A tubular steel post is clamped in its foot by one radial screw with a 4 mm pad, which presses with about 2 kN at 29 mm above the tube's lower end. There the tube has a groove of 27 mm diameter, and its bore is opened to 22.5 mm for the lowest 40 mm, so just 2.25 mm of wall faces the screw. The tube must not dent or go oval, however often the screw is tightened. What is wanted is an insert that supports the wall from within and stays in for good. Need: 300 a year.

Taken as a ring 20 mm wide, the bare wall would see 0.318 x 2,000 N x 12.4 mm / 16.9 mm³, about 470 MPa. That is above the yield of common tube steel, so the wall needs backing right behind the screw.

A solid plug does that most simply. It is turned from free-cutting steel, since it is only ever squeezed and the cutting time counts most. At 22.55 mm it is 0.05 mm larger than its bore. That holds it for good without a pin or glue, and leaves no gap for the wall to bend into. The tube swells a little, which its outside diameter has to allow for.

The plug is 39.5 mm long. Pressed in as far as the end of the 40 mm seat, it lies 0.5 mm inside the tube, so the post stands on its own end. The seat's end is no sharp stop: the plug's 21.75 mm tip can slip about 0.4 mm further, into the 22 mm bore beyond, before the taper meets the edge. That does no harm, as the wall behind the screw stays backed. A slim taper, 0.4 mm in 1.2 mm, starts it straight.

The part in CadQuery (millimetres):

```python
"""Post plug."""

import cadquery as cq

POST_PLUG_D, POST_PLUG_L, POST_PLUG_PRESS = 22.5, 40, 0.05  # backs the tube's wall under the foot screw


def plug_profile():
    r = (POST_PLUG_D + POST_PLUG_PRESS) / 2
    return [(r - 0.4, POST_PLUG_L), (r, POST_PLUG_L - 1.2), (r, 0.5)]


profile = plug_profile()
result = (
    cq.Workplane("XZ")
    .polyline([(0, POST_PLUG_L), *profile, (0, profile[-1][1])])
    .close()
    .revolve(360, (0, 0, 0), (0, 1, 0))
)
```
